A tilting platform needs a central ball joint on an upright stem, which turns with the wrist's top ring but does not tilt; this part is the ball and its stud. Distances run down from the ball's centre.
- The ball runs in bronze seats bored to 12 mm. The part is lowered through the bottom seat, whose throat is 10.8 mm.
- The platform's underside is a cone of 32° half angle, 5.4 mm in radius at 3.9 mm and 7.3 mm in radius at 7 mm. At 32° of tilt it must come to rest along this part.
- The stem below has its top face at 16 mm, 12 mm across, with a 7 mm pilot bore 4.2 mm deep, then an M6 × 1 thread to 30.5 mm.
- It is tightened from above, through a hexagonal hole of 5 mm across flats.
- Peak loads at the ball: 280 N sideways, 120 N up or down.
- Greased, indoors; 100 a year.

The cone fixes the neck. At 32° its side lies parallel to the column, 2.5 mm from the axis, so the neck is 5 mm across. Contact runs from about 6.3 to 9.8 mm below the centre, and the neck stays straight to 10.5 mm. There the side load gives 280 × 10.5 / 12.3 mm³ = 240 MPa. Tempered 42CrMo4 bears that with room to spare and runs well on bronze. Nickel plating keeps rust off.

Everything below the ball must pass a 10.8 mm throat, so the neck widens by a cone to a shoulder of only 10 mm. The shoulder clamps on the stem's face, a 6.98 mm pilot centres it, and the M6 thread ends at 29 mm. A 1.5 mm radius blends ball into neck.

The part is turned in two set-ups: first the stud, then ball and neck with the stud held in a threaded bush. The ball is 11.94 mm, for running clearance. Its flat top has a broached 4 mm hexagon, whose key passes the 5 mm hole.

CAD program (CadQuery, mm):

```python
"""Column. The column's head: a ball stud, M6, that goes through the platform's seat from above."""

from math import atan2, cos, degrees, radians, sin, sqrt
import cadquery as cq

EDGE = 0.5
COLUMN_TOP = -16
COLUMN_BALL, BALL_FACE, BALL_KEY, BALL_KEY_L, COLUMN_NECK, NECK_BLEND, NECK_END, COLUMN_CONE, SHOULDER_D = 12, 5.4, 4, 3.5, 5, 1.5, -10.5, -15, 10
STUD_D = 6
STUD_L = 13
STUD_PILOT_D = 7
STUD_PILOT_L = 2.5
SEAT_SLIP = 0.02


def polar(r, angle, about=(0, 0)):
    return about[0] + r * cos(radians(angle)), about[1] + r * sin(radians(angle))


def bearing_of(a, b):
    return degrees(atan2(b[1] - a[1], b[0] - a[0]))


BALL_R = COLUMN_BALL / 2 - 0.03
BLEND_CENTRE = (COLUMN_NECK / 2 + NECK_BLEND, -sqrt((BALL_R + NECK_BLEND) ** 2 - (COLUMN_NECK / 2 + NECK_BLEND) ** 2))
BALL_RIM = (sqrt(BALL_R**2 - BALL_FACE**2), BALL_FACE)
STUD_END, STUD_PILOT_R, STUD_PILOT_END = COLUMN_TOP - STUD_L, (STUD_PILOT_D - SEAT_SLIP) / 2, COLUMN_TOP - STUD_PILOT_L
COLUMN_SHANK = [(COLUMN_NECK / 2, NECK_END), (SHOULDER_D / 2, COLUMN_CONE), (SHOULDER_D / 2, COLUMN_TOP), (STUD_PILOT_R, COLUMN_TOP), (STUD_PILOT_R, STUD_PILOT_END + EDGE),
                (STUD_D / 2, STUD_PILOT_END), (STUD_D / 2, STUD_END + EDGE), (STUD_D / 2 - EDGE, STUD_END)]

bearing = bearing_of((0, 0), BLEND_CENTRE)
blend = polar(BALL_R, bearing)
column = (
    cq.Workplane("XZ")
    .moveTo(0, BALL_FACE)
    .lineTo(*BALL_RIM)
    .threePointArc((BALL_R, 0), blend)
    .threePointArc(polar(NECK_BLEND, 180 + bearing / 2, BLEND_CENTRE), (COLUMN_NECK / 2, BLEND_CENTRE[1]))
    .polyline([*COLUMN_SHANK, (0, STUD_END)], includeCurrent=True)
    .close()
    .revolve(360, (0, 0, 0), (0, 1, 0))
)

# socket for the key, with room for the broach's chips under it
socket = cq.Workplane("XY", origin=(0, 0, BALL_FACE)).polygon(6, BALL_KEY / cos(radians(30))).extrude(-BALL_KEY_L)
chip_room = cq.Workplane("XY", origin=(0, 0, BALL_FACE - BALL_KEY_L)).circle(BALL_KEY / 2 - 0.01).extrude(-1)

result = column.cut(socket).cut(chip_room)
```
